Eight of these on each tracked mower, 1,600 a year, hold the 2 mm side covers off the 8 mm steel track plates, four to a side, with each cover's inner face 36 mm from its plate. The cover has a 9 mm hole at each one and comes off for cleaning from the outside only, in mud and rain, while the standoff stays on the plate; a circle of 32 mm round its axis is free of other parts, inside the cover's sloping rim. Each plate also has two 9 mm tooling holes, centred 3.6 mm from the front standoff's axis and 11.2 mm from the rear one's. If the 350 kg machine slides on a 30 degree bank and catches by a cover, each standoff takes a quarter of the 1,720 N, or 430 N, across its free end.

The standoff has to stay put while the screw comes out, so it is welded to the plate and threaded at its free end. A 9 mm hole suits M8.

That weld needs whole plate all round the foot. At its present place the rear tooling hole takes the steel from under about 5 mm of the rear standoff's 50 mm weld, and the front one opens at the edge of the front standoff's foot. So I ask the plate's designer to move both holes 25 mm to the rear before the plates are cut, which puts their edges at least 23 mm from the standoffs' axes. The standoffs stay in line with the cover's holes.

I take 16 mm bright bar in S235, which welds well and needs only facing to 36 mm, 0.5 mm chamfers and tapping. At the foot, 430 N × 36 mm on a modulus of 402 mm³ gives 38 MPa, so the bar is strong enough with room for bad knocks. Inside its chamfer, the 16 mm face leaves a 3 mm ring round the cover's hole for the cover to sit on.

The thread is 18 mm deep, which takes an M8 × 16 screw without bottoming. The drill's point stops 13 mm from the foot, so the welded end is solid and water can't get through to the plate.

The model, in build123d:

```python
"""Cover standoff."""

import math
from build123d import *

PITCH = {3: 0.5, 4: 0.7, 5: 0.8, 6: 1, 8: 1.25, 10: 1.5, 12: 1.75}
SHEET = 2  # the cover's thickness
STANDOFF_D = 16
TRACK_Y = 395
PLATE_GAP = 136
PLATE_T = 8
PLATE_OUT = TRACK_Y + PLATE_GAP / 2
COVER_Y = 509


def rounded(corners, r=0):
    """A face through corners (x, y) or (x, y, radius); r rounds those that name no radius."""
    points, cuts = [Vector(*c[:2]) for c in corners], []
    for k, (c, p) in enumerate(zip(corners, points)):
        a, b = (points[k - 1] - p).normalized(), (points[(k + 1) % len(points)] - p).normalized()
        radius, half = c[2] if len(c) > 2 else r, math.acos(max(-1, a.dot(b))) / 2
        back = radius / math.tan(half)
        cuts.append((p + a * back, p + (a + b).normalized() * (radius / math.sin(half) - radius), p + b * back) if back > 1e-6 else (p, None, p))
    edges = []
    for (start, middle, end), following in zip(cuts, cuts[1:] + cuts[:1]):
        if middle is not None:
            edges.append(Edge.make_three_point_arc(start, middle, end))
        if (following[0] - end).length > 1e-6:
            edges.append(Edge.make_line(end, following[0]))
    face = Face(Wire(edges))
    return face if face.normal_at().Z > 0 else -face


def half_section(steps):
    """Half the section of a turned piece, through (diameter, z) or (diameter, z, chamfer)."""
    points, corners = [Vector(s[0] / 2, s[1]) for s in steps], []
    for k, (s, p) in enumerate(zip(steps, points)):
        corners += [p + (q - p).normalized() * s[2] for q in (points[k - 1], points[(k + 1) % len(points)])] if len(s) > 2 else [p]
    return Plane.XZ * rounded([(c.X, c.Y) for c in corners])


def tapped_end(d, z, depth, way):
    """The steps of a blind tapped hole in the end face at z, from its mouth to the drill's point."""
    core, floor = round(d - PITCH[d] + 0.01, 1), z + way * (depth + 3 * PITCH[d])
    return [(d, z), (d, z + way * depth), (core, z + way * depth), (core, floor), (0, floor + way * core / 2 / math.tan(math.radians(70)))]


length = COVER_Y - SHEET - PLATE_OUT - PLATE_T

with BuildPart() as part:
    revolve(half_section([(0, 0), (STANDOFF_D, 0, 0.5), (STANDOFF_D, length, 0.5), *tapped_end(8, length, 18, -1)]), Axis.Z)

result = part.part
```
